A press welder's platen is live at 27 MHz. This earthed cover above it limits the stray field and carries return current to the rear.

- Datum: the underside of the 490 x 340 mm levelling plate, on the press axis. The cover lies against it.
- Four insulators hang below on M10 screws, 190 mm to the sides and 120 mm to front and rear. A fifth, on the axis, is screwed to the platen only; its top, 60 mm across, bears on the cover from below.
- Platen: 580 x 410 mm, its top 79 mm below the datum. Keep 20 mm of air to live parts.
- Spring washers of 31.5 mm are fitted from below on the axis.
- Earth connections on top: two M6 screws 198 mm in front, 35 mm either side; three M5 screws 220 mm behind, 140 mm apart.
- A live strip leaves the platen's rear. With the press down, its fixed end, 430 mm behind the axis, is 10 mm above the datum.
- Moves 130 mm, 250 times an hour, indoors. 200 a year.

At 27 MHz the current stays within about 0.02 mm of an aluminium surface, so the sheet's thickness serves stiffness alone. I take 2 mm 5052, laser cut and folded, and leave it bare, since paint would insulate the joints.

The roof is 636 x 470 mm and overhangs the platen by 28 mm at the sides and 30 mm at front and rear. Skirts 34 mm deep close the front and sides. Their edges stay √(45² + 26²) = 52 mm from the platen.

The rear has no skirt. With the press down, the live strip climbs past that edge to above the roof, and a skirt would bring earth much closer to it. The side skirts run on 30 mm behind, in a taper.

The corners stay open by about 3 mm, which saves welding and is nothing against a wavelength of 11 m. The middle hole is 32.5 mm, so that the spring washers pass through from below. Round it the fifth insulator keeps a ring 14 mm wide to bear on.

The model, in build123d:

```python
"""Shield pan. Skirts at front and sides; the rear is open for the feed strip."""

from build123d import *

def grid(us, vs):
    return [(u, v) for u in us for v in vs]


def both(u):
    return (-u, u)


CLEAR = {3: 3.4, 4: 4.5, 5: 5.5, 6: 6.6, 8: 9, 10: 11, 12: 13.5}
RAM_Y = 420
DISC_SPRING = (31.5, 16.3, 1.75, 2)
PAN, PAN_T, PAN_SKIRT, PAN_TAIL = (636, 470), 2, 34, 30
INSULATORS = grid(both(190), both(120)) + [(0, 0)]
ARM_SCREWS = grid(both(35), (222,))
EARTH_SCREW_X = (-140, 0, 140)
EARTH_Y = 640


def boss(d, start, end, at=((0, 0),), on=Plane.XY, mode=Mode.ADD):
    with BuildSketch(on.offset(start)) as s:
        with Locations(*at):
            Circle(d / 2)
    extrude(s.sketch, end - start, dir=on.z_dir, mode=mode)


def holes(d, start, end, at=((0, 0),), on=Plane.XY):
    boss(d, start, end, at, on, Mode.SUBTRACT)


def prism(points, start, end, on=Plane.XY, r=0, mode=Mode.ADD):
    with BuildSketch(on.offset(start)) as s:
        Polygon(*points, align=None)
        if r:
            fillet(s.vertices(), r)
    extrude(s.sketch, end - start, dir=on.z_dir, mode=mode)


def folded(line, t, r, start, end, on=Plane.YZ):
    """Sheet of thickness t along a middle line, with inside radius r at every corner."""
    with BuildSketch(on.offset(start)) as s:
        with BuildLine() as middle:
            FilletPolyline(*line, radius=r + t / 2)
        trace(middle.edges(), line_width=t)
    extrude(s.sketch, end - start, dir=on.z_dir)


def about(centre, points):
    return [(centre[0] + u, centre[1] + v) for u, v in points]


x, y, m = PAN[0] / 2, PAN[1] / 2, PAN_T / 2
with BuildPart() as p:
    folded([(m - x, -PAN_SKIRT), (m - x, -m), (x - m, -m), (x - m, -PAN_SKIRT)], PAN_T, PAN_T, -y, y - 2 * PAN_T, Plane.XZ)
    folded([(m - y, -PAN_SKIRT), (m - y, -m), (0, -m)], PAN_T, PAN_T, *both(x - 2 * PAN_T))
    for start in (-x, x - PAN_T):
        prism([(y, -PAN_SKIRT), (y + PAN_TAIL, -PAN_SKIRT), (y + PAN_TAIL, 3 - PAN_SKIRT), (y, -3 * PAN_T)], start, start + PAN_T, Plane.YZ)
    holes(CLEAR[10], -PAN_T, 0, INSULATORS[:4])
    holes(DISC_SPRING[0] + 1, -PAN_T, 0)
    holes(CLEAR[6], -PAN_T, 0, about((0, -RAM_Y), ARM_SCREWS))
    holes(CLEAR[5], -PAN_T, 0, grid(EARTH_SCREW_X, (EARTH_Y - RAM_Y,)))

result = p.part
```
